Main half of a walking toy's gearbox. Places are (rearward, up) from the crank axis; heights run left from the toy's middle plane. A cover closes it at 6.6.
- Crank (0, 0): wheel 13.7 mm across at -0.6 to 1.4, clutch spring and clip down to -5.9; 5 mm journal at -6.7 to -7.9, loaded with 75 N.
- Second gear (8.2, 0): wheel 13.3 across at 4.7 to 6.3, pinion 4.2 across down to -1.4; 1.5 mm pin from -5.5.
- First gear (16.2, 0): wheel 12.5 across from 6.7 up, pinion down to 4.2; 1.5 mm pin from 1.3.
- Motor (23.5, -2.0): 12 mm can, 10 over flats, face at 2.9, 4 mm boss, 15 mm body toward the right.
- Cover screws, 2 × 6 tapping: (-7.2, -6.1), (30.7, -5.6).
- Socket in the toy's body, 3.15 mm, at (16.2, 5.3), opening at -0.1.
- A battery box lies 8.5 below the crank, and a rib of the toy's back 8.6 above it.
- Greased; 100,000 a year.

The crank's journal runs straight in the wall, so the case is acetal, which slides well on a greased hub and saves a bush. Over the 1.1 mm where hub and wall overlap, 75 N gives 75 / (5 × 1.1) = 14 MPa.

Gears go in from the open face and the motor from the other side. One straight-pull mould forms both: the core makes the gear chambers, the cavity makes the motor's pocket. A web between them carries the motor's face and lets its boss through. In the crank's chamber a 3.7 mm boss stands round the second gear's pin, from the floor to -1.6, and narrows toward the open face. Without it that gear's thrust face would overhang the chamber by 0.25 mm and lock the core, and below it only 0.24 mm of wall would be left beside the pin's bore; with the boss the wall there is 1.1 mm.

Walls are about 1.2 mm and follow the gears with 0.3 to 0.4 mm of room, so the drum clears the battery box. Small ribs centre the motor. The gear pins stand in close bores, with raised thrust faces under the gears. The screws have 4.2 mm bosses with pilots 5.4 mm deep, and a 3 mm peg, 2.4 mm long, locates the case in the body.

The part in FreeCAD (millimetres):

```python
"""Gearbox case. x is rearward, y up, z to the left from the toy's middle plane; the crank's axis stands at (7.1, 46.7), not at the origin."""

import FreeCAD as App
import Part
from FreeCAD import Vector
from math import cos, radians, sin, tan

THIN = 1.2  # walls
RIB_DRAFT = 0.7
PILOT = 1.6
BOSS_D = 4.2
RUN = 0.15
MODULE = 0.4
SHIFT = 0.4
PINION, WHEELS = 8, (30, 32, 33)
PIN_D = 1.5
CENTRES = [MODULE * (PINION + teeth) / 2 for teeth in WHEELS]
CRANK_AT, MOTOR_ANGLE = (7.1, 46.7), -15
SECOND_AT = (CRANK_AT[0] + CENTRES[2], CRANK_AT[1])
FIRST_AT = (SECOND_AT[0] + CENTRES[1], CRANK_AT[1])
MOTOR_AT = (FIRST_AT[0] + CENTRES[0] * cos(radians(MOTOR_ANGLE)), FIRST_AT[1] + CENTRES[0] * sin(radians(MOTOR_ANGLE)))
MOTOR_D = 12
MOTOR_FLATS = 10
MOTOR_BOSS = 4
MOTOR_FACE = 2.9
MOTOR_GRIP = 2.8
CASE_FACE = 6.6
CASE_SHELF = 4
CASE_FLOOR = -6.6
CASE_SCREWS = [(-0.1, 40.6), (37.8, 41.1)]
CASE_PEG_AT, CASE_PEG_D, CASE_PEG_H = (FIRST_AT[0], 52), 3, 2.4  # the drum lies between the battery box and a rib of the back
GEAR_ROOM = 0.4  # round the teeth
FIRST_Z = (4.2, 6.7, 8.3)
SECOND_Z = (-1.4, 4.7, 6.3)
FIRST_PIN, SECOND_PIN = (1.3, 8), (-5.5, 14)  # start and length
POCKET_END = -5  # of the motor's pocket
ECCENTRIC_HUB_D = 5
TIGHT = 0.02  # each centring rib presses on the motor by twice this


def slope(angle):
    return tan(radians(angle))


def rod(at, d, z0, z1, draft=RIB_DRAFT):
    """A round boss or hole, d across at z0, that widens toward z1."""
    start, way, length = Vector(*at, z0), Vector(0, 0, 1 if z1 > z0 else -1), abs(z1 - z0)
    if draft:
        return Part.makeCone(d / 2, d / 2 + length * slope(draft), length, start, way)
    return Part.makeCylinder(d / 2, length, start, way)


def rib(xs, ys, z0, z1, draft=RIB_DRAFT):
    """A rectangular rib or pocket, xs by ys at z0, that widens toward z1."""
    (x0, x1), (y0, y1), g = sorted(xs), sorted(ys), abs(z1 - z0) * slope(draft)
    ends = []
    for e, z in ((0, z0), (g, z1)):
        corners = [(x0 - e, y0 - e), (x1 + e, y0 - e), (x1 + e, y1 + e), (x0 - e, y1 + e)]
        ends.append(Part.makePolygon([Vector(x, y, z) for x, y in corners + corners[:1]]))
    return Part.makeLoft(ends, True, True)


def about(middle, size):
    return middle - size / 2, middle + size / 2


def lead_in(at, d, z, way, size=0.3):
    """The chamfer at the mouth of a hole that runs from z along way."""
    return rod(at, d - 0.2, z + way * (size + 0.1), z - way * 0.1, 45)


def pilot(at, mouth, floor):
    """The drafted hole of a tapping screw, with its lead-in."""
    hole = rod(at, PILOT - 2 * abs(floor - mouth) * slope(RIB_DRAFT), floor, mouth)
    return hole.fuse(lead_in(at, PILOT, mouth, 1 if floor > mouth else -1))


def polar(at, radius, angle):
    return at[0] + radius * cos(radians(angle)), at[1] + radius * sin(radians(angle))


def tip_radius(teeth):
    return MODULE * (teeth / 2 + (SHIFT + 0.9 if teeth == PINION else 1 - SHIFT))


def case_radius(teeth):
    return tip_radius(teeth) + GEAR_ROOM


def motor_can(grow, z0, z1, draft=RIB_DRAFT):
    can = rod(MOTOR_AT, MOTOR_D + 2 * grow, z0, z1, draft)
    return can.common(rib(about(MOTOR_AT[0], 30), about(MOTOR_AT[1], MOTOR_FLATS + 2 * grow), z0, z1, draft))


CHAMBERS = [(CRANK_AT, WHEELS[2]), (SECOND_AT, WHEELS[1]), (FIRST_AT, WHEELS[0])]


def case_peg(root, way):
    return rod(CASE_PEG_AT, CASE_PEG_D, root, root + way * CASE_PEG_H, -RIB_DRAFT)


case = rod(CRANK_AT, 2 * (case_radius(WHEELS[2]) + THIN) - 0.3, CASE_FLOOR - THIN, CASE_FACE)
case = case.fuse([rod(at, 2 * (case_radius(teeth) + THIN), MOTOR_FACE, CASE_FACE) for at, teeth in CHAMBERS[1:]])
case = case.fuse(rod(SECOND_AT, 2 * (case_radius(PINION) + THIN), SECOND_Z[0] - 0.2 - THIN, MOTOR_FACE))
case = case.fuse(rod(SECOND_AT, PIN_D + 2.2, CASE_FLOOR, SECOND_Z[0] - 0.2))
case = case.fuse(motor_can(THIN, POCKET_END, CASE_FACE))
case = case.fuse([rod(at, BOSS_D, CASE_FACE - 6.3, CASE_FACE) for at in CASE_SCREWS])
case = case.fuse([rod(CASE_PEG_AT, CASE_PEG_D + 1, 0, MOTOR_FACE), case_peg(0, -1)])
case = case.cut([rod(at, 2 * case_radius(teeth), CASE_SHELF, CASE_FACE) for at, teeth in CHAMBERS[1:]])
case = case.cut(rod(CRANK_AT, 2 * case_radius(WHEELS[2]) - 0.2, CASE_FLOOR, CASE_FACE)
                .cut(rod(SECOND_AT, PIN_D + 2.2, SECOND_Z[0] - 0.2, CASE_FLOOR)))  # spares a boss under the second gear's thrust face
case = case.cut(rod(SECOND_AT, 2 * case_radius(PINION), SECOND_Z[0] - 0.2, CASE_FACE))
case = case.cut(motor_can(-0.1, CASE_SHELF, CASE_FACE))
case = case.fuse(rod(SECOND_AT, PIN_D + 1, SECOND_Z[0] - 0.5, SECOND_Z[0] - 0.1, 0))  # thrust faces
case = case.fuse(rod(FIRST_AT, PIN_D + 2, FIRST_PIN[0] - 1, FIRST_Z[0] - 0.1, 0))
case = case.cut(motor_can(0.08, MOTOR_FACE, POCKET_END))
case = case.fuse([rod(polar(MOTOR_AT, size / 2 + 0.6 - 2 * TIGHT, angle + turn), 1.2, MOTOR_FACE - MOTOR_GRIP, MOTOR_FACE, 0)  # centring ribs
                  for size, angle in ((MOTOR_D, 0), (MOTOR_FLATS, 90)) for turn in (0, 180)])
case = case.cut(rod(MOTOR_AT, MOTOR_BOSS + 0.1, MOTOR_FACE, CASE_SHELF, 0))
case = case.cut([rod(CRANK_AT, ECCENTRIC_HUB_D + RUN, CASE_FLOOR - THIN, 0, 0), rod(CASE_PEG_AT, CASE_PEG_D - 1, 0.8, CASE_SHELF)])
for at, (start, _) in ((FIRST_AT, FIRST_PIN), (SECOND_AT, SECOND_PIN)):
    case = case.cut(rod(at, PIN_D + 0.03, start, CASE_FACE, 0))
case = case.cut([pilot(at, CASE_FACE, CASE_FACE - 5.4) for at in CASE_SCREWS])

result = case.removeSplitter()
Part.show(result)
```
